The electrical units of a lifting machine should be wired on the bench and go into their box in one piece. The box has an opening 204 mm wide and 388 mm high with 22 mm corners, starting 16 mm above its floor. On its back wall are four M6 weld nuts, 75 mm either side of the middle, 40 and 250 mm above the floor. To be carried, width by height: a motor controller 140 × 110 (M5, 156 mm apart), a load limiter 96 × 48 (M5, 112 apart), a contactor 52 × 56 and a fuse block 52 × 32 (M5, 72 apart each), and a circuit board 150 × 90 on M3 posts, 140 × 80 apart. The heaviest unit weighs 1.1 kg. There will be 150 machines a year.

The opening sets the outline. At 186 × 368 mm with 12 mm corners, the plate passes with 9 mm at each side and 10 at top and bottom.

From the top down I place the controller, the limiter, then contactor and fuse block side by side, and the board at the bottom. There are 7 mm between the rows and 15 above the board. All four M6 holes stay uncovered: the upper pair lies outside the limiter's ears, the lower pair below the board. So the loaded plate is screwed in from the front without taking anything off.

It is laser-cut S235, 5 mm thick, which gives an M5 thread six turns. The units screw straight into the plate, as nuts behind it couldn't be reached once it is in the box. It is zinc plated instead of painted, which leaves the twelve small threads clean.

CAD program (build123d, mm):

```python
"""Mounting plate."""

from build123d import *

SIDES = (-1, 1)
CLEAR = {4: 4.5, 5: 5.5, 6: 6.6, 8: 9, 10: 11, 12: 13.5}  # clearance holes
ELECTRIC_BOX_H = 420
MOUNT_T = 5
MOUNT_SCREWS = [(x, y) for y in (40, 250) for x in (-75, 75)]
CONTROLLER_AT, CONTROLLER_SCREWS = (0, 335), [(-78, 0), (78, 0)]
CONTACTOR_AT, FUSE_AT, UNIT_SCREW = (-48, 190), (50, 190), 36
LIMITER_AT = (0, 249)
LIMITER_SCREW = 56
BOARD_AT = (0, 102)
BOARD_HOLES = [(x, y) for x in (-70, 70) for y in (-40, 40)]


def patch(x0, x1, y0, y1, r=0, mode=Mode.ADD):
    with Locations(((x0 + x1) / 2, (y0 + y1) / 2)):
        RectangleRounded(x1 - x0, y1 - y0, r, mode=mode) if r else Rectangle(x1 - x0, y1 - y0, mode=mode)


def holes(d, spots):
    with Locations(*spots):
        Circle(d / 2, mode=Mode.SUBTRACT)


with BuildPart() as plate:
    with BuildSketch():
        patch(-93, 93, 26, ELECTRIC_BOX_H - 26, 12)
        holes(CLEAR[6], MOUNT_SCREWS)
        holes(5, [(CONTROLLER_AT[0] + x, CONTROLLER_AT[1] + y) for x, y in CONTROLLER_SCREWS])
        holes(5, [(x + s * UNIT_SCREW, y) for x, y in (CONTACTOR_AT, FUSE_AT) for s in SIDES])
        holes(5, [(LIMITER_AT[0] + s * LIMITER_SCREW, LIMITER_AT[1]) for s in SIDES])
        holes(3, [(BOARD_AT[0] + x, BOARD_AT[1] + y) for x, y in BOARD_HOLES])
    extrude(amount=MOUNT_T)

result = plate.part
```
